The drive shaft of a bolt conveyor, 35 mm in diameter, runs in a flange bearing on each side of a trough whose side plates are only 4.76 mm thick, too thin to hold the bearing's screws; a seat is needed between plate and bearing, 40 a year. The side plate is 190 mm high with a 50 mm shaft hole at mid-height, 115 mm from its end, and on one side a gearbox support lies 86 mm below the shaft. The bearing housing has feet 16 mm thick with a 15.5 mm outer radius and two holes for M12 screws 130 mm apart, and holds the bearing's middle 18 mm out from the face under its feet. At stall the belt pulls each bearing along the trough with 5.2 kN, among oily bolts.

The seat has to add thread depth where the trough has none. It is a square of 9.53 mm S235, laser-cut, tapped, and welded and painted with the trough.

An M12 x 25 screw passes through the 16 mm foot and has 9 mm left. The pad gives it five turns of thread, and the tip stops half a millimetre short of the side plate. In the plate alone it would find fewer than three turns.

That half millimetre is too little by itself. An M12 x 25 may be 0.4 mm over length, and foot and pad vary by as much again, so a screw could meet an undrilled side plate before it clamps the bearing. The side plate's designer is therefore asked for four 14 mm holes, each 46 mm along and 46 mm up or down from the middle of the shaft hole. Two of them lie behind the threads and give a long screw the plate's 4.76 mm to run into; with all four, the same plate serves on either side of the trough.

The two threads lie on a diagonal. The feet then reach 46 + 15.5 = 61.5 mm from the middle each way, so a 132 mm square supports them fully; set upright, the housing would need a pad 161 mm long. The lower edge also stays 20 mm above the gearbox support.

A 50 mm hole repeats the one in the plate and clears the shaft by 7.5 mm all round. The weld can run round 514 mm of edge, so the belt's pull shears it with about 5,200/514 = 10 N per mm. The pull acts 18 + 9.5 = 27.5 mm out from the weld, and this tilting adds about 5,200 x 27.5/(4/3 x 132²) = 6 N per mm at right angles, which makes 12 N per mm together.

The model, in build123d:

```python
"""Bearing pad."""

import math
from build123d import *

ADD, CUT = Mode.ADD, Mode.SUBTRACT
AXES = {"X": Vector(1, 0, 0), "Y": Vector(0, 1, 0), "Z": Vector(0, 0, 1)}
PITCH_OF = {4: 0.7, 5: 0.8, 6: 1, 8: 1.25, 10: 1.5, 12: 1.75, 16: 2, 20: 2.5, 24: 3, 30: 3.5, 36: 4}
CLEAR_OF = {4: 4.5, 5: 5.5, 6: 6.6, 8: 9, 10: 11, 12: 13.5, 16: 17.5, 20: 22, 24: 26, 30: 33, 36: 39}


def point(axis, along, u=0, v=0):
    """Across X, u and v are y and z; across Y, x and z; across Z, x and y."""
    return {"X": (along, u, v), "Y": (u, along, v), "Z": (u, v, along)}[axis]


def across(axis, along):
    return {"X": Plane.YZ.offset(along), "Y": Plane.XZ.offset(-along), "Z": Plane.XY.offset(along)}[axis]


def facing(way, x=0, y=0, z=0):
    """A place whose own z points that way."""
    return Location((x, y, z), {"+X": (0, 90, 90), "-X": (0, -90, -90), "+Y": (-90, 0, 180), "-Y": (90, 0, 0), "+Z": (0, 0, 0), "-Z": (180, 0, 0)}[way])


def polar(r, angle, about=(0, 0)):
    return about[0] + r * math.cos(math.radians(angle)), about[1] + r * math.sin(math.radians(angle))


def bearing_of(a, b):
    return math.degrees(math.atan2(b[1] - a[1], b[0] - a[0]))


def both(n):
    return -n, n


def bolt_circle(d, n, start=45, about=(0, 0)):
    return [polar(d / 2, start + 360 * k / n, about) for k in range(n)]


def oblong(u0, u1, v0, v1, r=0):
    return [(u0, v0, r), (u1, v0, r), (u1, v1, r), (u0, v1, r)]


def path(corners, closed=False):
    """Lines through corners (u, v) or (u, v, radius)."""
    runs = []
    for k, c in enumerate(corners):
        p, r = c[:2], c[2] if len(c) > 2 else 0
        if r:
            back, on = bearing_of(p, corners[k - 1]), bearing_of(p, corners[(k + 1) % len(corners)])
            half = ((on - back + 180) % 360 - 180) / 2
            leg = r / abs(math.tan(math.radians(half)))
            runs.append((polar(leg, back, p), polar(math.hypot(leg, r) - r, back + half, p), polar(leg, on, p)))
        else:
            runs.append((p,))
    with BuildLine() as line:
        for k, run in enumerate(runs):
            if (k or closed) and math.dist(runs[k - 1][-1], run[0]) > 1e-6:
                Line(runs[k - 1][-1], run[0])
            if len(run) == 3:
                ThreePointArc(*run)
    return line.wire()


def raise_face(axis, a, b, face, mode=ADD):
    with BuildSketch(across(axis, min(a, b))) as sketch:
        add(face)
    extrude(sketch.sketch, abs(b - a), dir=AXES[axis], mode=mode)


def prism(axis, a, b, corners, mode=ADD):
    raise_face(axis, a, b, Face(path(corners, True)), mode)


def boss(axis, a, b, d, *at, mode=ADD):
    with Locations(*[facing("+" + axis, *point(axis, (a + b) / 2, *p)) for p in at or [(0, 0)]]):
        Cylinder(d / 2, abs(b - a), mode=mode)


def bore(axis, a, b, d, *at):
    boss(axis, a, b, d, *at, mode=CUT)


class Screws:
    """A set of screws that point one way: their heads bear at seat, and the tapped piece begins at face."""

    def __init__(self, kind, d, length, way, seat, face, at):
        self.kind, self.d, self.length, self.seat, self.face, self.at = kind, d, length, seat, face, at
        self.way, self.axis, self.sign = way, way[1], int(way[0] + "1")
        self.name, self.hole, self.counterbore = f"{kind} M{d}x{length}", CLEAR_OF[d], round(1.5 * d + 3)

    def clear(self, sunk=0):
        bore(self.axis, self.seat, self.face, self.hole, *self.at)
        if sunk:
            bore(self.axis, self.seat, self.seat - self.sign * sunk, self.counterbore, *self.at)

    def tap(self, through=0):
        depth = through or self.length - self.sign * (self.face - self.seat) + (5.5 if self.d > 24 else 3.2) * PITCH_OF[self.d]  # room for the tap's lead
        bore(self.axis, self.face, self.face + self.sign * depth, self.d, *self.at)

    def places(self):
        return [facing("+-"[self.sign > 0] + self.axis, *point(self.axis, self.seat, *p)) for p in self.at]


HEX = "Hex bolt"
FLANGE_SCREWS = Screws(HEX, 12, 25, "-Z", 16, 0, bolt_circle(130, 2))  # UCFL207
BEARING_PAD = 9.53

with BuildPart() as pad:
    prism("Z", -BEARING_PAD, 0, oblong(*both(66), *both(66), 8))
    bore("Z", -BEARING_PAD, 0, 50)
    FLANGE_SCREWS.tap(BEARING_PAD)

result = pad.part
```
